Needed: 2,400 bearing carriers a year for the bell cranks that lift a mower's deck. A crank is two 5 mm steel plates, 8 mm apart, and turns on 16 mm pins at two corners. At each of those corners one carrier joins the plates and holds the bearings.

The bearings are plain composite bushes, 16 mm inside, 18 mm outside and 12 mm long, of which 1 mm is a 24 mm flange. One is pressed in from each end. At the upper corner the finished assembly has to turn between the cheeks of a link, 42 mm apart. Everything is symmetrical about the middle of the crank. Holes in the plates will be cut to suit.

The pin can load the carrier with 4 kN across its axis, and the crank swings through about 90 degrees. Water and grass get in.

Length follows from the link: 42 mm less two 1 mm flanges and 1 mm of play gives 39 mm. That also puts the bushes at the far ends, where they best resist a crank that tries to tip sideways.

The bushes want an 18 mm bore. I make the outside 26 mm, so the wall is 4 mm: enough to take a fillet weld to both plates without collapsing, and wide enough to back the 24 mm flanges. Pressure is low, 4,000 / (2 × 16 × 12) = 10 MPa.

The sleeve is turned from S355 bar and bored undersize. Welding shrinks and bends the bore, so it is reamed to 18 mm only once it sits in its plates. A 1 mm chamfer at each mouth leads the bushes in. The bore is masked from the powder coat.

CAD program (build123d, mm):

```python
"""Crank sleeve."""

from build123d import *

CRANK_SLEEVE = (26, 18, 39, 1)


def turned(*profile):
    """A body of revolution about z, from (radius, z) corners."""
    with BuildPart() as piece:
        with BuildSketch(Plane.XZ):
            Polygon(*profile, align=None)
        revolve(axis=Axis.Z)
    return piece.part


def stepped(steps, z=0, edge=0.5):
    """The outside of a turned piece, from (diameter, length) steps, with every outer edge broken."""
    corners = []
    for k, (d, length) in enumerate(steps):
        low, high = (k == 0 or steps[k - 1][0] < d), (k == len(steps) - 1 or steps[k + 1][0] < d)
        corners += [(d / 2 - edge, z), (d / 2, z + edge)] if low else [(d / 2, z)]
        z += length
        corners += [(d / 2, z - edge), (d / 2 - edge, z)] if high else [(d / 2, z)]
    return corners


def led_in(bore, z0, z1, edge=0.5):
    """A bore with a chamfer at each mouth, from the top down."""
    return [(bore / 2 + edge, z1), (bore / 2, z1 - edge), (bore / 2, z0 + edge), (bore / 2 + edge, z0)]


def sleeve(outside, bore, length, lead):
    return turned(*stepped([(outside, length)], -length / 2), *led_in(bore, -length / 2, length / 2, lead))


result = sleeve(*CRANK_SLEEVE)
```
